- Inner plate of a servo, between motor and gears; it locates every shaft's lower end.
- Datum: body centre, z from the base.
- Body: ledge at z = 24.6 in a 17.2 x 37.2 rebate; below it a round-ended well, 17.2 wide about y = ±10, to z = 21.4, open underneath, 17 wide from y = -1.8 to 18.5, and 12.4 wide from there to a 17.3 mm bore round the motor.
- Cover: socket tapering 0.5 degrees to 17.1 x 37.1 at its seat, z = 29.
- Case ring: 0.8 mm rubber cord, moulded to the body's outline, in a 0.9 mm step outside the rebate, z 25.65 to 26.3; this part backs it from inside, except at the screws.
- Screws: 2 mm at ±7.4, ±17.4.
- y = 10: bearing 13 x 4, top at 23.25, up to 370 N; potentiometer 10 mm square under z = 17.85, neck 5 x 1.2; wheel 16.8 mm from z = 26.45.
- y = -0.75: bush 6.86 mm, z 21.6 to 23.5, 350 N; wheel 15.12 mm from z = 23.55.
- y = -9.4: motor 17 mm, face at 21.6, boss 5 x 1.2, M1.6 holes at x ±5.5; pinion 3.3 mm to z = 24.8, meshing with that wheel.
- y = -9.5: 1.5 mm pin from z = 25.9; round it a bell gear from z = 24.8, outside 14.1, bore 8, roof at 29.2.
- 60,000 yearly.

All the lower seats belong in one piece, because the gear centres depend on them. PA6-GF30 is stiff enough and moulds them in one shot.

A frame all round stands on the body's ledge and fills the cover's taper. It is 0.03 mm taller than the space, so the screws nip it. Inside it hangs a tray with a 1.5 mm floor. The frame is cut away where the output wheel runs close, but only above z = 26.2, so that it still backs the case ring over 0.55 of its 0.65 mm. At the screws it is notched down to its foot; there only the ring's moulded shape keeps it in its step.

The bearing sits in a 12.96 mm seat with a 1.4 mm wall and floor, and the potentiometer's pocket is moulded beneath it. A low pad ties this seat to the bush's; the wall between the two is only 0.87 mm.

The second pin has to stand above the motor pinion. A 7.4 mm tower covers the pinion, is open toward the first wheel, and clears the bell by 0.3 mm. Its 1.49 mm blind hole grips the pin over about 3 mm, and a small nose on top carries the bell gear. A 5.02 mm seat centres the motor.

The model, in CadQuery:

```python
"""Deck."""

from math import radians, tan
import cadquery as cq

CASE_W = 20
DRAFT = 0.75
BORE_W, BORE_L, BORE_R = 17.2, 37.2, 1.3  # rebates in the middle case; outside the ring's step they leave a rim of 0.5
SPIGOT_PLAY = 0.15
INSIDE_R = 0.4  # floors of the mouldings
SCREW_X, SCREW_Y = 7.4, 17.4
SCREW_PORT = 2.3
OUTPUT_Y = 10
LAST_CENTRES, CENTRES, FIRST_CENTRES = 10.75, 8.75, 8.65
PIN_Y = OUTPUT_Y - LAST_CENTRES
SECOND_Y, MOTOR_Y = PIN_Y - CENTRES, PIN_Y - FIRST_CENTRES
ROOM_W, ROOM_Z, OUTPUT_ROOM_D = 17.1, 35.2, 17.4  # gear chamber, wider round the output wheel
WEB_T = 1.2
DECK_Z, FLOOR_Z = 21.6, 23.1
FRAME_Z, FRAME_TOP = 24.6, 29  # the frame stands on a ledge of the middle case and reaches up into the top cover
FRAME_DRAFT, FRAME_NIP = 0.5, 0.03  # it seats in the cover's taper without play, and the case screws nip its four posts
TRAY_W, WINDOW_W = 15.4, 7.6  # the output wheel runs close past the frame at three windows
TOWER_D, TOWER_H, NOSE_D = 7.4, 5.7, 3.3
PINION_ROOM_D, WHEEL_ROOM_D = 4, 15.6
HOUSING_D, HOUSING_FLOOR = 15.8, 1.4  # round the lower bearing
POCKET_WALL, POCKET_H = 1, 3
GATE_D, GATE_Y = 2.2, 16.5  # a boss for the gate keeps its scar off the frame's fitting faces
CRADLE_D = 17.3


class Pin:
    """A gear pin."""

    def __init__(self, d, length):
        self.d = d
        self.length = length


class Bush:
    """A brass bush for a gear pin; knurl is the diameter over its crests, seat the bore that grips it."""

    def __init__(self, bore, seat, knurl, length):
        self.bore = bore
        self.seat = seat
        self.knurl = knurl
        self.length = length


FIRST_FACE = 0.8
SECOND_FACE = 1.2
OUTPUT_FACE = 5
BELL_ROOF = 2.2
SECOND_PIN = Pin(1.5, 12)
SECOND_SEAT = 1.49  # the deck's tower grips the second pin lightly; blind seats trap it
DECK_BUSH = Bush(2.51, 6.8, 6.86, 1.9)
SECOND_BUSH = Bush(1.55, 4, 4.04, 2.9)
FLOAT = 0.05
GEAR_GAP, BUSH_PROUD = 0.45, 0.25  # teeth that pass over each other stay 0.2 apart with all end play taken up
LEAD_IN = 0.3
RELIEF_H = 0.2


class Bearing:
    """Miniature ball bearing; land is the width of each ring's face, seat the bore that grips it."""

    def __init__(self, bore, outside, width, land, seat):
        self.bore = bore
        self.outside = outside
        self.width = width
        self.land = land
        self.seat = seat


LOWER = Bearing(5, 13, 4, 0.9, 12.96)
FIRST_Z = DECK_Z + DECK_BUSH.length + FLOAT
SECOND_Z = FIRST_Z + FIRST_FACE + GEAR_GAP
OUTPUT_Z = SECOND_Z + SECOND_FACE + GEAR_GAP
THIRD_Z = OUTPUT_Z + OUTPUT_FACE + GEAR_GAP - FLOAT
BELL_H = THIRD_Z - GEAR_GAP - SECOND_Z
SECOND_PINION_Z = SECOND_Z + BELL_H - BELL_ROOF
SECOND_PIN_Z = ROOM_Z + SECOND_BUSH.length - RELIEF_H - SECOND_PIN.length
PAD_Z = DECK_Z + DECK_BUSH.length - BUSH_PROUD
LOWER_Z = PAD_Z - LOWER.width
NOSE_Z = SECOND_Z + BUSH_PROUD
POT_Z = LOWER_Z - HOUSING_FLOOR
MOTOR_SCREW_X = 5.5
MOTOR_SCREW_HOLE = 1.8
MOTOR_SEAT = 5.02
POT_W = 10
POT_BUSH_D = 5
SEAT_PLAY = 0.1


def level(z, y=0):
    return cq.Workplane("XY", origin=(0, y, z))


def disc(d, y, z, height, taper=0):
    return level(z, y).circle(d / 2).extrude(height, taper=taper)


def cone(d1, d2, y, z, height):
    return cq.Solid.makeCone(d1 / 2, d2 / 2, height, cq.Vector(0, y, z))


def rounded(width, length, r):
    return cq.Sketch().rect(width, length).vertices().fillet(r)


def stadium(z, width, height):
    """Tapered block with round ends about the two ends of the gear train."""
    return level(z).slot2D(2 * OUTPUT_Y + width, width, 90).extrude(height, taper=FRAME_DRAFT)


def rebate(grow):
    """Outline parallel to the middle case's rebates, grow outside them."""
    return rounded(BORE_W + 2 * grow, BORE_L + 2 * grow, BORE_R + grow)


def frame():
    """Outline of the deck's frame at its foot; it tapers to the gear chamber's width."""
    return rebate((ROOM_W - BORE_W) / 2 + (FRAME_TOP - FRAME_Z) * tan(radians(FRAME_DRAFT)))


def corner_notches(d, z, height):
    """Room of diameter d round each case screw, open toward its corner."""
    return (
        level(z)
        .rarray(2 * SCREW_X + d, 2 * SCREW_Y + d, 2, 2)
        .placeSketch(rounded(2 * d, 2 * d, d / 2))
        .extrude(height)
    )


def pinion_room():
    """Seat of the motor's boss and the room over it, from the deck's underside."""
    return disc(MOTOR_SEAT, MOTOR_Y, DECK_Z, FLOOR_Z - DECK_Z).union(
        cone(MOTOR_SEAT, PINION_ROOM_D, MOTOR_Y, FLOOR_Z, NOSE_Z - FLOOR_Z)
    )


top, thrust_z, wheel_floor = FRAME_TOP + FRAME_NIP, SECOND_PINION_Z - FLOAT, OUTPUT_Z - BUSH_PROUD

deck = (
    level(FRAME_Z)
    .placeSketch(frame())
    .extrude(top - FRAME_Z, taper=FRAME_DRAFT)
    .faces(">Z")
    .edges()
    .chamfer(LEAD_IN)
)
deck = deck.cut(corner_notches(SCREW_PORT, FRAME_Z, top - FRAME_Z))
deck = deck.union(stadium(FRAME_Z, BORE_W - SPIGOT_PLAY, DECK_Z - FRAME_Z))
tray = stadium(top, TRAY_W, FLOOR_Z - top).faces("<Z").edges().fillet(INSIDE_R)
deck = deck.cut(tray)

# room for the first wheel
deck = deck.cut(disc(WHEEL_ROOM_D, PIN_Y, PAD_Z, top - PAD_Z))

# room for the output wheel, over the case ring's backing
output_room = (
    cq.Sketch()
    .circle(OUTPUT_ROOM_D / 2)
    .rect(CASE_W, WINDOW_W)
    .push([(0, CASE_W / 4)])
    .rect(WINDOW_W, CASE_W / 2)
    .reset()
    .clean()
)
deck = deck.cut(level(wheel_floor, OUTPUT_Y).placeSketch(output_room).extrude(top - wheel_floor))

# tower over the motor pinion, open toward the first wheel
tower = disc(TOWER_D, SECOND_Y, FLOOR_Z, TOWER_H, DRAFT).cut(
    disc(WHEEL_ROOM_D, PIN_Y, FLOOR_Z, TOWER_H, -DRAFT)
)
deck = deck.union(tower)
deck = deck.union(cone(NOSE_D, NOSE_D - 2 * FLOAT, SECOND_Y, NOSE_Z, thrust_z - NOSE_Z))

# a low pad ties the lower bearing's seat to the centre pin's
pad = disc(LOWER.seat + POCKET_WALL, OUTPUT_Y, FLOOR_Z, PAD_Z - FLOOR_Z).union(
    disc(DECK_BUSH.seat + 2 * WEB_T, PIN_Y, FLOOR_Z, PAD_Z - FLOOR_Z)
)
deck = deck.union(pad)

# ledge under the bush and the centre pin, beside the motor
ledge = disc(DECK_BUSH.seat + 2 * WEB_T, PIN_Y, DECK_Z, -WEB_T).cut(
    disc(CRADLE_D, MOTOR_Y, DECK_Z, -WEB_T)
)
deck = deck.union(ledge)

# housing of the lower bearing
deck = deck.union(disc(HOUSING_D, OUTPUT_Y, DECK_Z, POT_Z - DECK_Z, DRAFT))

# pocket for the potentiometer
pocket_w = POT_W + SEAT_PLAY
pocket = (
    level(POT_Z, OUTPUT_Y)
    .placeSketch(rounded(pocket_w + 2 * POCKET_WALL, pocket_w + 2 * POCKET_WALL, 2 * POCKET_WALL))
    .extrude(-POCKET_H)
    .union(disc(GATE_D, GATE_Y, POT_Z, -POCKET_H))
    .cut(level(POT_Z, OUTPUT_Y).placeSketch(rounded(pocket_w, pocket_w, POCKET_WALL)).extrude(-POCKET_H))
    .faces("<Z")
    .wires(cq.selectors.LengthNthSelector(0))
    .edges()
    .chamfer(LEAD_IN)
)
deck = deck.union(pocket)

# bearing seat, shoulder for the outer ring, and hole for the potentiometer's bush
seat, relief, hole = LOWER.seat / 2, LOWER.outside / 2 - LOWER.land, (POT_BUSH_D + SEAT_PLAY) / 2
bearing_room = (
    cq.Workplane("XZ", origin=(0, OUTPUT_Y, 0))
    .polyline([
        (0, PAD_Z), (seat + LEAD_IN, PAD_Z), (seat, PAD_Z - LEAD_IN), (seat, LOWER_Z), (relief, LOWER_Z),
        (relief, LOWER_Z - RELIEF_H), (hole, LOWER_Z - RELIEF_H), (hole, POT_Z), (0, POT_Z),
    ])
    .close()
    .revolve(360, (0, 0, 0), (0, 1, 0))
)
deck = deck.cut(bearing_room)

deck = deck.cut(pinion_room())
deck = deck.cut(cone(MOTOR_SEAT + 2 * LEAD_IN, MOTOR_SEAT, MOTOR_Y, DECK_Z, LEAD_IN))
deck = deck.cut(
    level(DECK_Z, MOTOR_Y)
    .pushPoints([(-MOTOR_SCREW_X, 0), (MOTOR_SCREW_X, 0)])
    .circle(MOTOR_SCREW_HOLE / 2)
    .extrude(FLOOR_Z - DECK_Z)
)

deck = deck.cut(disc(DECK_BUSH.seat, PIN_Y, DECK_Z, PAD_Z - DECK_Z))
deck = deck.cut(cone(DECK_BUSH.seat, DECK_BUSH.seat + LEAD_IN, PIN_Y, PAD_Z - LEAD_IN / 2, LEAD_IN / 2))

deck = deck.copyWorkplane(level(thrust_z, SECOND_Y)).cskHole(
    SECOND_SEAT, SECOND_SEAT + LEAD_IN, 90, thrust_z - SECOND_PIN_Z
)

result = deck
```
